- Turning floor of a desktop robot arm: joins the waist hub to two side plates carrying the shoulder. 200 yearly, indoors.
- Datum: waist axis, x forward, y left, z up from the underside.
- Hub: Ø30, enters 2 mm, six M4 on Ø20; a Ø38 ring round it carries the floor.
- Side plates, y ±53.5: M4 at x 78.5, 29, −20.5, −70; Ø4 dowels at x 20, −60; all z 4.5.
- Ø6 stop pins: below at (−39.6, −16.9), (−46, −1), 700 N from a fixed post whose top passes 2 mm under the floor; above at (−39.7, ±46.5).
- Waist switch, below: two M2, 9.5 apart about (−54.5, −16.4), on a line at 20°; adjustable 3 mm.
- Shoulder switch: needs x 37 to 73 beyond y 43.
- Harness Ø9: rises near (−55, 18), leaves at (50, 37). Crossbars descend to z 17.8 at x 9 and to z 16.3 at x −48.
- Cable guard: M3 at (40, 23), (54, 23).
- Tilt: 14 N m.

Almost everything here is a hole placed against the waist axis, so I mill one aluminium plate, 161.5 × 107 × 9 mm. Nine millimetres leaves 2.5 mm of metal above and below the M4 threads and Ø4 dowels where they enter its edges.

The hub's pocket is 2.4 deep for a 2 mm nose, so the floor bears on the ring alone. The six M4 heads are sunk from above. If only the two farthest screws held the 14 N m, at 27.7 mm from the ring's edge, each would see about 250 N.

The harness rises through a long slot, which lets it pass at a slant. It leans on the slot's rims and works there at each turn of the waist, and sharp ones would cut into it, so both are rounded to 1 mm. Lying on the plate, its top would reach 18 mm and touch both crossbars. A channel 2 mm deep brings it down to 16, which leaves at least 0.3 mm under the rear one, and two pairs of holes take ties, their heads on top, clear of the post. The channel's floor also runs 2 mm out all round the slot, so that the upper rim lies at one height and a single pass rounds it.

The stop pins sit in blind reamed holes. The waist switch gets slots for its 3 mm of adjustment, and a notch in the edge clears the shoulder's switch.

The part in build123d (millimetres):

```python
"""Shoulder floor, drawn about the shoulder's axis: the waist axis stands at x -72, and the underside lies at z -54."""

import math
from typing import NamedTuple
from build123d import *

SHOULDER_X, SHOULDER_Z = 72, 210  # the shoulder's axis, from the foot of the waist axis
BASE_TURN = 20
UPPER_TILT = -1
WAIST_RANGE = 160
WAIST_OVERRUN, OVERRUN = 0.3, 0.5  # degrees past a range's end at which metal meets metal, before a home switch bottoms
EDGE = 0.4  # broken edges and lead-ins
FIT, PRESS = 0.04, 0.01  # play of the hub in its pocket, added to the pocket; grip of a reamed hole on its pin
PITCH = {2: 0.4, 2.5: 0.45, 3: 0.5, 4: 0.7, 6: 1.0}  # ISO coarse
CLEARANCE = {2: 2.4, 2.5: 2.9, 3: 3.4, 4: 4.5, 6: 6.6}
COUNTERBORE = {2.5: 4.9, 3: 6.2, 4: 7.6}
SINK = {2.5: 2.7, 3: 3.3, 4: 4.3}
SLOT_W, SWITCH_SLOT_W = 6.2, 2.6  # sunk slots: room for the head, and for an M2 shank
PIN_PLAY, PIN_ROOM, REAM_STOCK = 0.02, 0.5, 0.2  # of a dowel in the piece that slides onto it; room beyond a dowel's tip, and beyond a reamer's; what the drill leaves on the diameter
NIP_GAP = 0.2  # half the gap left over the hub's nose, so that the floor bears on the ring alone
LEVER_T = 0.3
TAG_PLACES = (-0.4, 0.04, 0.4)
LEVER_PRESSED = 3.5


class CrossedRoller(NamedTuple):
    bore: float
    od: float
    width: float
    pitch: float
    roller: float


class Switch(NamedTuple):
    """A microswitch: its case, its holes, and its lever's hinge, length and roller."""
    length: float
    height: float
    thick: float
    below: float
    holes: float
    hinge: tuple
    reach: float
    rise: float = 0
    roller: float = LEVER_T

    @property
    def tip(self):
        """Where the lever is touched once it is pressed home, from between the holes."""
        return Vector(self.reach, self.rise).rotate(Axis.Z, LEVER_PRESSED) + self.hinge + (0, self.roller / 2)

    @property
    def tags(self):
        return [share * self.length for share in TAG_PLACES]


WAIST_BEARING = CrossedRoller(30, 55, 10, 42.1, 3.8)
LEVER_SWITCH = Switch(19.8, 10.2, 6.4, 2.9, 9.5, (-8.6, 7.6), 16)
WAIST_HUB_PCD = 20
HUB_PILOT = 2
POST_Y = -9.5
POST_W = 8
WAIST_STOP_X, WAIST_SWITCH_X, WAIST_SLOT_L = -43, -49.5, 3  # where the stop pins and the switch's lever meet the post
STOP_PIN_D, STOP_PIN_L = 6, 12  # of the waist's stops and the shoulder's rests
HARNESS_D = 9
CHEEK_Y, CHEEK_T = 63, 9.5
CHEEK_IN = CHEEK_Y - CHEEK_T
FLOOR_Z, FLOOR_T, FLOOR_FRONT, FLOOR_BACK = -54, 9, 14, -147.5
CHEEK_SCREW_X, CHEEK_SCREW_PITCH = 6.5, 49.5
HARNESS_SLOT, HARNESS_SLOT_Y, HARNESS_SLOT_W = (-143, -111), 18, 14  # the harness passes the floor at a slant
SLOT_SINK, SLOT_ROUND = 2, 1  # how far the channel's floor runs out round that slot; radius of the slot's rims, on which the harness leans
CHANNEL_X, CHANNEL_Y, CHANNEL_W, CHANNEL_H = (-118, -95, -68, -22), 37, 10, 2  # a channel leads it under the arm's spacers to the far side
FLOOR_TIES, TIE_HOLE = ((-106, HARNESS_SLOT_Y), (-55, CHANNEL_Y)), 3.4  # and it is tied down there, each time through two holes
GUARD_T = 1.5
GUARD_SCREW_X, GUARD_SCREW_Y = (-32, -18), 23
CHEEK_PIN_X = (-52, -132)  # dowels that put both cheeks' bearing seats in line
SHOULDER_SWITCH_X = -17
FLOOR_NOTCH = (36, 10.5)
REST_H = 7  # the folded upper arm comes down on two pins in the floor
UPPER_Y, UPPER_T = 51.5, 10
UPPER_END = 35
TIE_T = 1
WAIST = Location()
SHOULDER = Pos(SHOULDER_X, 0, SHOULDER_Z)
UP = (0, 0, 1)
DOWN = (0, 0, -1)
FAR = (0, 1, 0)
FRONT = (1, 0, 0)
SIDES = (-1, 1)
HANG = (Align.CENTER, Align.CENTER, Align.MAX)


def at(x, y, z, way=UP):
    """A place whose own z points the given way."""
    return Location(Plane((x, y, z), x_dir=FAR if way[0] else FRONT, z_dir=way))


def outside(x, y, z, side):
    """A place on the near (-1) or far (1) side of a link, facing outward."""
    return at(x, side * y, z, (0, side, 0))


def circle_of(place, pcd, count, start=0):
    return [place * Rot(0, 0, start + 360 * k / count) * Pos(pcd / 2, 0, 0) for k in range(count)]


def pair_of(place, pitch):
    return [place * Pos(u * pitch / 2, 0, 0) for u in SIDES]


def drill(places, d, depth):
    with Locations(*places):
        Cylinder(d / 2, depth, align=HANG, mode=Mode.SUBTRACT)


def seat(place, d, depth):
    """A bore for a bearing or a pilot, with its lead-in."""
    drill([place], d, depth)
    with Locations(place):
        Cone(d / 2, d / 2 + EDGE, EDGE, align=HANG, mode=Mode.SUBTRACT)


def tap(places, d, depth):
    """A blind thread; its core hole goes two pitches further."""
    drill(places, d, depth)
    drill(places, d - PITCH[d], depth + 2 * PITCH[d])


def ream(places, d, depth):
    """A blind reamed hole; the drill goes a little further."""
    drill(places, d, depth)
    drill(places, round(d - REAM_STOCK, 1), depth + PIN_ROOM)


def sunk_slot(place, length, width, thick):
    """A slot for a screw that slides, with room for its head."""
    for across, depth in ((SLOT_W, SINK[3]), (width, thick)):
        with BuildSketch(Plane(place)) as slot:
            SlotCenterToCenter(length, across)
        extrude(slot.sketch, -depth, mode=Mode.SUBTRACT)


def window(ends, z, width):
    with Locations((sum(ends) / 2, z)):
        SlotOverall(ends[1] - ends[0], width, mode=Mode.SUBTRACT)


class Screws(NamedTuple):
    """A set of socket cap screws, each at its seat in a link's frame; it also cuts their holes in the piece being built."""
    d: float
    length: float
    body: str
    frame: Location
    seats: list

    def places(self, frame=None, lift=0):
        shift = frame.inverse() * self.frame if frame is not None else Location()
        return [shift * s * Pos(0, 0, lift) for s in self.seats]

    def clear(self, frame=None):
        drill(self.places(frame), CLEARANCE[self.d], self.length + self.d)

    def sunk(self, frame=None, d=None):
        self.clear(frame)
        drill(self.places(frame, 3 * self.d), d or COUNTERBORE[self.d], 3 * self.d)

    def tapped(self, frame=None):
        tap(self.places(frame), self.d, self.length + 1.5 * PITCH[self.d])

    def tapped_through(self, frame=None):
        drill(self.places(frame), self.d, self.length + self.d)


class Pins(NamedTuple):
    """A set of dowels, pressed that deep into their host, on whose face the seats lie; it also cuts their holes in the piece being built."""
    d: float
    length: float
    depth: float
    host: str
    body: str
    frame: Location
    seats: list

    places = Screws.places

    def pressed(self, frame=None):
        ream(self.places(frame), self.d - PRESS, self.depth)

    def sliding(self, frame=None):
        ream(turned_over(self.places(frame)), self.d + PIN_PLAY, self.length - self.depth + PIN_ROOM)


WAIST_SWITCH_AT = Rot(0, 0, 180 - WAIST_RANGE) * at(WAIST_SWITCH_X, POST_Y + POST_W / 2 + LEVER_SWITCH.tip.Y, SHOULDER_Z + FLOOR_Z, DOWN) * Pos(-LEVER_SWITCH.tip.X, 0, 0)


def switch_holes(place, switch, z):
    return pair_of(place * Pos(0, 0, z), switch.holes)


def turned_over(places):
    return [place * Rot(180, 0, 0) for place in places]


FLOOR_SCREWS = Screws(4, 14, "shoulder", WAIST, circle_of(at(0, 0, SHOULDER_Z + FLOOR_Z + FLOOR_T - SINK[4]), WAIST_HUB_PCD, 6, 30))
WAIST_SWITCH_SCREWS = Screws(2, 16, "shoulder", WAIST, turned_over(switch_holes(WAIST_SWITCH_AT, LEVER_SWITCH, SINK[3] - FLOOR_T)))
CHEEK_SCREWS = {side: Screws(4, 16, "shoulder", SHOULDER, [outside(CHEEK_SCREW_X - k * CHEEK_SCREW_PITCH, CHEEK_Y - SINK[4], FLOOR_Z + FLOOR_T / 2, side) for k in range(4)]) for side in SIDES}
GUARD_SCREWS = Screws(3, 8, "shoulder", SHOULDER, [at(x, GUARD_SCREW_Y, FLOOR_Z + FLOOR_T + GUARD_T) for x in GUARD_SCREW_X])
WAIST_ENDS = (WAIST_OVERRUN, -2 * WAIST_RANGE - WAIST_OVERRUN)
REST_SLOPE = math.radians(UPPER_TILT - OVERRUN)
REST_X = round(0.4 * STOP_PIN_D - (FLOOR_Z + FLOOR_T + REST_H + UPPER_END / math.cos(REST_SLOPE)) / math.tan(REST_SLOPE), 1)  # the plates touch the rear rim of each pin's top
WAIST_STOPS = Pins(STOP_PIN_D, STOP_PIN_L, 6, "Shoulder floor", "shoulder", WAIST,
                   [Rot(0, 0, BASE_TURN - end) * at(WAIST_STOP_X, POST_Y - side * (POST_W + STOP_PIN_D) / 2, SHOULDER_Z + FLOOR_Z, DOWN) for side, end in zip(SIDES, WAIST_ENDS)])
SHOULDER_RESTS = Pins(STOP_PIN_D, STOP_PIN_L, STOP_PIN_L - REST_H, "Shoulder floor", "shoulder", SHOULDER, [at(REST_X, side * (UPPER_Y - UPPER_T / 2), FLOOR_Z + FLOOR_T) for side in SIDES])
CHEEK_PINS = {side: Pins(4, 12, 7, "Shoulder floor", "shoulder", SHOULDER, [outside(x, CHEEK_IN, FLOOR_Z + FLOOR_T / 2, side) for x in CHEEK_PIN_X]) for side in SIDES}


def channel_line():
    return FilletPolyline(*zip(CHANNEL_X, (HARNESS_SLOT_Y, HARNESS_SLOT_Y, CHANNEL_Y, CHANNEL_Y)), radius=3 * HARNESS_D)


with BuildPart() as floor:
    with BuildSketch(Plane.XY.offset(FLOOR_Z)):
        with Locations(((FLOOR_FRONT + FLOOR_BACK) / 2, 0)):
            Rectangle(FLOOR_FRONT - FLOOR_BACK, 2 * CHEEK_IN)
        with Locations((SHOULDER_SWITCH_X, CHEEK_IN)):  # room for the shoulder's switch
            RectangleRounded(FLOOR_NOTCH[0], 2 * FLOOR_NOTCH[1], 4.5, mode=Mode.SUBTRACT)
        window(HARNESS_SLOT, HARNESS_SLOT_Y, HARNESS_SLOT_W)
    extrude(amount=FLOOR_T)
    seat(at(-SHOULDER_X, 0, FLOOR_Z, DOWN), WAIST_BEARING.bore + FIT, HUB_PILOT + 2 * NIP_GAP)
    with BuildSketch(Plane.XY.offset(FLOOR_Z + FLOOR_T)):  # the harness's channel
        with BuildLine():
            channel_line()
            offset(amount=CHANNEL_W / 2)
        make_face()
        with Locations((sum(HARNESS_SLOT) / 2, HARNESS_SLOT_Y)):  # its floor runs on round the slot
            SlotOverall(HARNESS_SLOT[1] - HARNESS_SLOT[0] + 2 * SLOT_SINK, HARNESS_SLOT_W + 2 * SLOT_SINK)
    extrude(amount=-CHANNEL_H, mode=Mode.SUBTRACT)
    around = [edge for edge in floor.edges() if HARNESS_SLOT[0] - EDGE < (edge @ 0.5).X < HARNESS_SLOT[1] + EDGE and abs((edge @ 0.5).Y - HARNESS_SLOT_Y) < HARNESS_SLOT_W / 2 + EDGE]
    fillet([edge for edge in around if round((edge @ 0.5).Z, 3) in (FLOOR_Z, FLOOR_Z + FLOOR_T - CHANNEL_H)], SLOT_ROUND)  # the slot's lower and upper rims
    for x, y in FLOOR_TIES:
        drill(pair_of(at(x, y, FLOOR_Z, DOWN) * Rot(0, 0, 90), HARNESS_D + TIE_T), TIE_HOLE, FLOOR_T)
    GUARD_SCREWS.tapped_through()
    FLOOR_SCREWS.sunk(SHOULDER)
    for place in WAIST_SWITCH_SCREWS.places(SHOULDER, SINK[3]):
        sunk_slot(place * Rot(0, 0, 90), WAIST_SLOT_L, SWITCH_SLOT_W, FLOOR_T)
    WAIST_STOPS.pressed(SHOULDER)
    SHOULDER_RESTS.pressed()
    for side in SIDES:
        CHEEK_SCREWS[side].tapped()
        CHEEK_PINS[side].pressed()

result = floor.part
```
